A floor robot has two round push keys on its top, 17 mm apart, and each passes a fingertip's press to a switch on the circuit board below. Measured down from the top of the key panel, the panel is 1.8 mm thick with a 14.4 mm hole for each key, a recess in the deck has its floor at 4.1 mm and reaches 8.2 mm from the key's axis, a 4.5 mm hole leads on through the deck to 5.8 mm, and the switch's button waits at 21.7 mm. The switch needs 1.6 N and moves 0.25 mm; the key should lie level with the panel and must not fall out when the robot is turned over, and 100,000 are wanted a year.

The switch lies 21.7 mm below the surface, so the key is a cap with a long stem that rests directly on the button. The stem tapers from 4 mm to 3.6 mm and passes the 4.5 mm hole with about 0.3 mm to spare all round, which keeps the key upright.

The cap is 14 mm across, 0.2 mm clear of the panel's hole on each side. A flange 15.6 mm across and 1 mm thick sits under the panel and is too wide for the hole, so the key is captive without a clip. It has 0.5 mm of room above and 0.8 mm below, more than the 0.25 mm stroke, so the switch ends the travel and not the deck.

I mould it in ABS. The cap is hollow round the stem, with a 1.7 mm top and a skirt of about 1.2 mm, but the solid 4 mm stem is 2.4 times as thick as the top: it sets the cooling time, and will leave a plain sink mark on the visible face. Before the mould is made, the stem must become a cross of the same outer size, with ribs 1 mm thick at the root, which is 0.6 of the top. The mould parts at the flange, where the line is hidden under the panel.

The model, in CadQuery:

```python
"""Key, about its own axis. z runs up from the floor under the robot; the top of the key panel is at z = 76.3."""

import cadquery as cq

DECK = 73
KEY_R = 7
KEY_TOP = 76.3
KEY_FLANGE = DECK + 1  # lies 0.5 under the panel
BOARD_SEAT = 48
BOARD_T = 1.6


def turned(*profile):
    """A profile (r, z), revolved about z."""
    return cq.Workplane("XZ").polyline(profile).close().revolve(360, (0, 0), (0, 1))


tip, flange = BOARD_SEAT + BOARD_T + 5, KEY_FLANGE  # rests on a tact switch 5 high
key = turned((0, tip), (1.8, tip), (2, KEY_TOP - 1.7), (KEY_R - 1.3, KEY_TOP - 1.7), (KEY_R - 1.2, flange - 1), (KEY_R + 0.8, flange - 1),
             (KEY_R + 0.8, flange), (KEY_R, flange), (KEY_R, KEY_TOP - 0.3), (KEY_R - 0.3, KEY_TOP), (0, KEY_TOP))

result = key
```
